Convert the turning of a greased Tr18x4 steel screw into the travel of an actuator's rod, at up to 28 mm/s.
Heights run from the foot, which lands on a flat buffer. When retracted, the screw's thread starts only 5.5 mm above the foot. The rod, a 28 x 24 mm tube with an M28x1 male thread, seats at 26 mm and must not unscrew. A plastic slider moulded round the part from 3 to 13 mm stops it turning, against 3.5 Nm, in a 48 mm square tube. A second buffer, 40 mm across and 3 mm thick, sits on the top face and must end at most 40 mm up. A 6 x 3 mm magnet must face the +x wall at 32 mm. Loads are 1,100 N moving and 11,350 N standing; 6,000 are needed yearly.

Wear on the screw decides the material: CuSn12 bronze, turned and threaded from bar. The thread section is 26 mm long. Retracted, about 18 mm of it bears, or 4.5 turns and 455 mm². That gives 2.4 MPa moving and 25 MPa standing.

The body is 40 mm across and 37 mm long. Its upper 11 mm takes the rod, with a 2 mm relief at the bottom so that the rod screws home on the shoulder. An M4 set-screw hole at 32 mm locks it.

Two slots, 6 mm wide and 1.5 mm deep, cross the foot on opposite sides. The slider's plastic fills them, which stops it both turning and sliding along. The magnet's pocket is 6.1 mm wide and 3.3 mm deep, so the magnet sits below the surface. A waist of 28 mm between slider and rod thread takes out about 45 g of bronze.

The part in CadQuery (millimetres):

```python
"""Drive nut."""

from math import radians, tan
import cadquery as cq

GASKET_GAP = 0.45
CASE_H = 41 - GASKET_GAP
FLOOR = 5
CASE_BOSS = 4
TUBE_PAD = 17
SPOT = 0.5
RACE = 1
CAGE = 2
SHIM = 0.5
HUB_TOP = 41.5
EYE_L = 28.5
EYE_NUT_H = 5.5
CASE_Z = EYE_L + EYE_NUT_H + CASE_BOSS
REAR_SEAT = CASE_Z + FLOOR - SPOT
REAR_L = REAR_SEAT + 6
LEAD = 4
NUT_BORE = 14
NUT_ROOT = 18.5
THREAD_TIP = 1.4
NUT_THREAD, NUT_L, NUT_D, NUT_MOUTH, NUT_LOCK_Z = 26, 37, 40, 18.8, 32
WAIST_D, WAIST_Z, WAIST_W, NUT_FLATS, FLAT_W, FLAT_ANGLE = 28, 15, 8, 37, 6, 45
SLIDER_Z = 3
SLIDER_H = 10
FLAT_Z = SLIDER_Z + SLIDER_H / 2
NUT = [(NUT_D - 1, 0), (NUT_D, 0.5), (NUT_D, NUT_L - 0.5), (NUT_D - 1, NUT_L)]
RELIEF_D, RELIEF_W, MAGNET_HOLE, MAGNET_SEAT = 28.4, 2, 6.1, 3.3
BUFFER_T = 3
ROD_D = 28
NUT_INSIDE = [(NUT_MOUTH, 0), (NUT_BORE, 2.4), (NUT_BORE, NUT_THREAD - 2.4), (NUT_MOUTH, NUT_THREAD),
              (RELIEF_D, NUT_THREAD), (RELIEF_D, NUT_THREAD + RELIEF_W), (ROD_D, NUT_THREAD + RELIEF_W), (ROD_D, NUT_L)]
COVER_Z = CASE_Z + CASE_H + GASKET_GAP
HUB_Z = REAR_L + SHIM + 2 * RACE + CAGE
SCREW_Z = HUB_Z + HUB_TOP
NUT_Z = COVER_Z + TUBE_PAD + BUFFER_T
NUT_PHASE = (SCREW_Z + LEAD / 2 - NUT_Z) % LEAD


def ring_section(points):
    return cq.Workplane("XZ").polyline([(d / 2, z) for d, z in points]).close()


def thread_turn(root_d, open_d):
    """One turn of the 30 degree trapezoidal groove."""
    mouth = THREAD_TIP / 2 + abs(open_d - root_d) / 2 * tan(radians(15))
    path = cq.Wire.makeHelix(LEAD, LEAD, root_d / 2)
    groove = ring_section([(root_d, -THREAD_TIP / 2), (open_d, -mouth), (open_d, mouth), (root_d, THREAD_TIP / 2)])
    return groove.sweep(path, isFrenet=True)


def nut_flats():
    """Two slots across the nut, which lock the slider against turning and sliding."""
    return (
        cq.Workplane("XY", origin=(0, 0, FLAT_Z))
        .pushPoints([(0, -NUT_FLATS), (0, NUT_FLATS)])
        .box(NUT_D, NUT_FLATS, FLAT_W)
        .rotate((0, 0, 0), (0, 0, 1), FLAT_ANGLE)
    )


waist = cq.Workplane("XY", origin=(0, 0, WAIST_Z)).circle(NUT_D / 2).circle(WAIST_D / 2).extrude(WAIST_W)
side = cq.Workplane("YZ", origin=(NUT_D / 2, 0, NUT_LOCK_Z))
magnet_hole = side.circle(MAGNET_HOLE / 2).extrude(-MAGNET_SEAT)
lock_hole = side.circle(4 / 2).extrude(-NUT_D / 4).rotate((0, 0, 0), (0, 0, 1), -45)

nut = (
    ring_section([*NUT, *NUT_INSIDE[::-1]])
    .revolve(360, (0, 0, 0), (0, 1, 0))
    .cut(waist)
    .cut(nut_flats())
    .cut(magnet_hole)
    .cut(lock_hole)
)

turn = thread_turn(NUT_ROOT, NUT_BORE - 0.5).val()
thread = [turn.moved(cq.Location((0, 0, NUT_PHASE + z))) for z in range(-LEAD, NUT_THREAD, LEAD)]

result = cq.Workplane(obj=nut.val().cut(*thread))
```
